Carries the rotor of a 600 W wheel motor and joins it to gear and brake. Datum: the rear face of the front bearing; forward is positive, in mm.

- Front bearing 12 × 28 × 8: 0 to +8.
- Sun gear: 8 mm bore with a flat 3 from the axis, from +11; the bore ends at +23.
- Rotor: 15 mm bore, glued, from -48 to -12, located endwise at its front.
- Rear bearing, the same size: -68 to -60.
- Brake disc: 10 mm bore with a flat 4.5 from the axis, -88 to -78.
- Magnet holder: a 6.06 mm spigot, 5 long, glued into the shaft's end at -90.
- Torque: 3.8 N m peak at the gear, 2 N m at the brake, 3,000 rpm.
- 800 a year, inside a closed motor.

Everything slides on from an end, so the diameters step down from a 16.5 mm collar. The rotor stops against the collar's rear face and the front bearing against its front face. Behind the rotor's 15 mm seat the shaft steps down to the rear bearing, then to 10 mm for the brake disc.

Both bearing journals are ground in line after turning, to 12.01 mm, for a light press fit. Their common axis keeps the rotor's air gap even. A wheel can't grind a square corner at a shoulder: the radius it leaves can hold a bearing off its shoulder, as the bearing's own corner may be as small as 0.3 mm. So each journal has a relief groove at its shoulder, 2 mm wide and 0.2 mm deep, where the wheel runs out. The groove's own corner is turned with a radius of 0.4 mm at most, which meets the shoulder 0.2 mm above the journal and so clears the bearing. Each bearing keeps nearly 6 mm of its 8 mm seat.

The bores with flats call for milled flats: 4.5 mm from the axis at the rear and 3 mm at the front. The front end is the weakest place. Taken as a round bar of 6.98 mm, its height across the flat, it sees 16 × 3,800 / (π × 6.98³) = 57 MPa at peak, which C45 carries without hardening.

The shaft is 112 mm long and ends 1 mm short of the gear's bore. A 6.1 mm pocket, 5.5 mm deep, takes the magnet holder's spigot with room for glue.

The part in OpenSCAD (millimetres):

```openscad
// Rotor shaft. Carries the rotor between its bearings, the sun gear in front, and the brake disc and the magnet's holder behind.
//
// z points forward; z = 0 lies 16 mm in front of the brief's datum, the rear face of the front bearing.

$fn = 96;
eps = 0.01;

ARM_V = -87;
ARM_T = 10;
ROTOR = [15, 45, -64, -28];
SMALL_BEARING = [12, 28, 8];  // 6001
SMALL_BEARING_V = [-84, -16];
GEAR_SET_V = -6;
SHAFT_END = -106;
MAGNET = [6, 3];
SPIGOT_L = 5;
ARM_IN = ARM_V - ARM_T / 2;

BULKHEAD_V = SMALL_BEARING_V[1];
SHAFT_TIP = 6;
JOURNAL_R = SMALL_BEARING[0] / 2 + 0.005;  // ground to k6
POCKET_D = MAGNET[0] + 0.1;  // room for glue
// grooves at the journals' shoulders, where the grinding wheel runs out; corner radius 0.4 at most
RELIEF_W = 2;
RELIEF_R = JOURNAL_R - 0.2;

SHAFT_PROFILE = [
    [0, SHAFT_END + SPIGOT_L + 0.5],
    [POCKET_D / 2, SHAFT_END + SPIGOT_L + 0.5],
    [POCKET_D / 2, SHAFT_END],
    [4.98, SHAFT_END, 0.4],
    [4.98, SMALL_BEARING_V[0] - 0.5],
    [JOURNAL_R, SMALL_BEARING_V[0] - 0.5, 0.4],
    [JOURNAL_R, SMALL_BEARING_V[0] + SMALL_BEARING[2] - RELIEF_W],
    [RELIEF_R, SMALL_BEARING_V[0] + SMALL_BEARING[2] - RELIEF_W],
    [RELIEF_R, SMALL_BEARING_V[0] + SMALL_BEARING[2]],
    [ROTOR[0] / 2 - 0.02, SMALL_BEARING_V[0] + SMALL_BEARING[2], 0.4],
    [ROTOR[0] / 2 - 0.02, ROTOR[3]],
    [8.25, ROTOR[3]],
    [8.25, BULKHEAD_V],
    [RELIEF_R, BULKHEAD_V],
    [RELIEF_R, BULKHEAD_V + RELIEF_W],
    [JOURNAL_R, BULKHEAD_V + RELIEF_W],
    [JOURNAL_R, BULKHEAD_V + 8.5, 0.4],
    [3.98, BULKHEAD_V + 8.5],
    [3.98, SHAFT_TIP, 0.4],
    [0, SHAFT_TIP]
];

// from the axis, from, to: for the brake disc and the sun gear
SHAFT_FLATS = [
    [4.5, SHAFT_END - eps, ARM_IN],
    [3, GEAR_SET_V, SHAFT_TIP + eps]
];

function xy(p) = [p[0], p[1]];

// The point at a distance from p on the way to q.
function towards(p, q, distance) =
    xy(p) + (xy(q) - xy(p)) * distance / norm(xy(q) - xy(p));

// A turned contour [r, z] in which a third number is the chamfer at that corner.
function chamfered(points) =
    let (n = len(points))
    [for (k = [0 : n - 1])
        let (p = points[k])
        each len(p) == 2
            ? [p]
            : [towards(p, points[(k + n - 1) % n], p[2]),
               towards(p, points[(k + 1) % n], p[2])]];

module shaft() {
    difference() {
        rotate_extrude()
            polygon(chamfered(SHAFT_PROFILE));
        for (flat = SHAFT_FLATS)
            translate([-10, flat[0], flat[1]])
                cube([20, 5, flat[2] - flat[1]]);
    }
}

shaft();
```
